Top of a laboratory robot bench, on a steel frame. Points are x/y in mm from the middle of the front edge.
- Frame: M5 countersunk, x −323 and 360, y 200, 600, 950, 1350.
- Guard, 820 x 530, flush in front: M6 from below, ±395/85, ±395/445.
- Robot: M8 on a 132 square about 220/272, clamped to steel beneath.
- Imager, 85 kg: 64 mm feet, x −143 and 227, y 658.5 and 1358.5; located at its front, liftable.
- Racks: pins 15 proud, 8 mm at x −320, 10 mm at −240, y 140, 265, 390.
- Cable ways: 50 mm at 300/452, −48/1350; 12 mm at 160/445, −262/1085, −285/610, −285/545.
- Spare socket beside the imager: 14 mm, 10 deep, at −280/1345.
- M5 fittings from above: −325/1085±38, −360/610±38, 100±26/366, 300±34/452, −48±38/1350, 258/1464, 286/1464, 272/1450, −287/986, −287/1014, −273/1000.
- Wet wiping; under 40 kg; 50 yearly.

Wet wiping and many threaded fittings rule out chipboard, and steel of useful thickness is too heavy. Compact phenolic laminate, 820 x 1,550 x 20 mm, weighs about 36 kg and takes threads directly. It is routed flat on a vacuum table, with all seats and sockets cut from above.

Four 5 mm deep seats take the imager's feet. The front right one is round with 0.2 mm of play and locates it. The one behind is a slot, 2 mm longer each way, and only aims it. The other two are 68.2 mm wide, so the feet can't fight each other.

Rack sockets are 16 mm deep for pins 15 mm proud, 0.1 mm over size, with a 1 mm lead-in. The racks therefore rest on their bases and not on the pins. The M5 threads are blind, 13.5 mm deep, so spills don't drain into the cabinet. The top edge has a 1 mm chamfer.

The part in CadQuery (millimetres):

```python
"""Worktop."""

import math
import cadquery as cq

TOP_T = 20
TOP_W = 820
TOP_L = 1550
TUBE = 40
FRAME_X = (-343, 380)
FRAME_Y = (80, 1470)
MID_Y = sum(FRAME_Y) / 2
RAIL_X = (FRAME_X[0] + TUBE / 2, FRAME_X[1] - TUBE / 2)
TOP_SCREWS = (-575, -175, 175, 575)
GUARD_D = 530
BAR = 30
POST_X = TOP_W / 2 - BAR / 2
HOLD_DOWN = 180
ARM_AT = (220, 272)
BASE_BOLT = 66
RACK_PINS, RACK_PROUD = ((25, 8), (105, 10)), 15
RACK_STANDS = [(-345, y) for y in (140, 265, 390)]  # where the racks stand in use: the arm draws a plate straight out of every shelf
CLAMPS = [(272, 1434, 0), (-257, 1000, 90)]
CLAMP_SCREWS = [(-14, 30), (14, 30), (0, 16)]
FEET_HALF, FEET_MIDDLE, FOOT_D = (185, 350), (42, 1008.5), 64
SEAT_DEEP, SEAT_PLAY, SEAT_FREE = 5, 0.2, 2  # the imager's feet stand in the worktop
STOP_AT, STOP_EARS, READER_AT, READER_EARS = (-325, 1085), [(0, -38), (0, 38)], (100, 366), [(-26, 0), (26, 0)]
MODE_AT = (-360, 610)  # second stop button, with the key for teaching, beside the guard door
ENTRY_EARS = [(-34, 0), (34, 0)]
SIDE_ENTRY_AT, SIDE_ENTRY_EARS = (-48, 1350), [(-38, 0), (38, 0)]  # sealed entry of the imager's leads, under its rear edge
GROMMETS = [(160, 445), (-262, STOP_AT[1]), (-285, MODE_AT[1]), (-285, 545)]  # for the reader, both stop stations and the guard lock
ENTRY_AT = (300, 452)
SPARE_AT, SPARE_D, SPARE_DEEP = (-280, 1345), 14, 10  # in the worktop beside the imager; blind, so that nothing drains through it
PITCH = {5: 0.8}
CLEAR = {5: 5.5, 6: 6.6, 8: 9}
POINT = math.tan(math.radians(20))  # 140 degree drill point


def four(u, v, at=(0, 0)):
    return [(at[0] + a * u, at[1] + b * v) for a, b in ((-1, -1), (1, -1), (1, 1), (-1, 1))]


def tapped(m, thread):
    """The cutter of a blind tapped hole, down from the origin."""
    r = (m - PITCH[m]) / 2
    depth = thread + 3 * PITCH[m]
    return (
        cq.Workplane("XZ")
        .polyline([(0, 0), (m / 2, 0), (m / 2, -thread), (r, -thread), (r, -depth), (0, -depth - r * POINT)])
        .close()
        .revolve(360, (0, 0, 0), (0, 1, 0))
        .val()
    )


ARM_BOLTS = four(BASE_BOLT, BASE_BOLT, ARM_AT)


def turn(point, at, angle=0):
    c, s = math.cos(math.radians(angle)), math.sin(math.radians(angle))
    return (at[0] + c * point[0] - s * point[1], at[1] + s * point[0] + c * point[1])


WORKTOP_SCREWS = [(x, MID_Y + y) for x in RAIL_X for y in TOP_SCREWS]
GUARD_SCREWS = four(POST_X, HOLD_DOWN, (0, GUARD_D / 2))

MOUNTS = [(STOP_AT, STOP_EARS), (MODE_AT, STOP_EARS), (READER_AT, READER_EARS), (ENTRY_AT, ENTRY_EARS), (SIDE_ENTRY_AT, SIDE_ENTRY_EARS)]
FITTINGS = [turn(p, c[:2], c[2]) for c in CLAMPS for p in CLAMP_SCREWS] + [turn(p, at) for at, ears in MOUNTS for p in ears]

WORKTOP_CORNER, WORKTOP_EDGE, SOCKET_DEEP, SOCKET_LEAD = 3, 1, RACK_PROUD + 1, 1

worktop = (
    cq.Workplane("XY")
    .box(TOP_W, TOP_L, TOP_T, centered=(True, False, False))
    .edges("|Z")
    .fillet(WORKTOP_CORNER)
    .faces(">Z")
    .edges()
    .chamfer(WORKTOP_EDGE)
)

# The round seat at the front right places the imager, the slot behind it aims it, and the other two leave their feet free.
left, right, right_rear, left_rear = four(*FEET_HALF, FEET_MIDDLE)
seat_d = FOOT_D + SEAT_PLAY
worktop = (
    worktop.faces(">Z")
    .workplane(origin=(0, 0, TOP_T))
    .pushPoints([right])
    .circle(seat_d / 2)
    .cutBlind(-SEAT_DEEP)
    .pushPoints([right_rear])
    .slot2D(seat_d + 2 * SEAT_FREE, seat_d, 90)
    .cutBlind(-SEAT_DEEP)
    .pushPoints([left_rear, left])
    .circle(seat_d / 2 + SEAT_FREE)
    .cutBlind(-SEAT_DEEP)
    .faces(">Z")
    .edges(cq.selectors.BoxSelector((10 - TOP_W / 2, 10, TOP_T - 1), (TOP_W / 2 - 10, TOP_L - 10, TOP_T + 1)))
    .chamfer(SOCKET_LEAD)
)

# cable holes, spare socket and screw holes
fitting = tapped(5, 13.5)
worktop = (
    worktop.faces(">Z")
    .workplane(origin=(0, 0, TOP_T))
    .pushPoints([ENTRY_AT, SIDE_ENTRY_AT])
    .hole(50)
    .pushPoints(GROMMETS)
    .hole(12)
    .pushPoints([SPARE_AT])
    .hole(SPARE_D, SPARE_DEEP)
    .pushPoints(WORKTOP_SCREWS)
    .cskHole(CLEAR[5], 11.4, 90)
    .pushPoints(ARM_BOLTS)
    .hole(CLEAR[8])
    .pushPoints(GUARD_SCREWS)
    .hole(CLEAR[6])
    .pushPoints(FITTINGS)
    .cutEach(lambda loc: fitting.moved(loc), True)
)

# sockets of the rack pins
for u, d in RACK_PINS:
    worktop = (
        worktop.faces(">Z")
        .workplane(origin=(0, 0, TOP_T))
        .pushPoints([(x + u, y) for x, y in RACK_STANDS])
        .cskHole(d + 0.1, d + 0.1 + 2 * SOCKET_LEAD, 90, SOCKET_DEEP)
    )

result = worktop
```
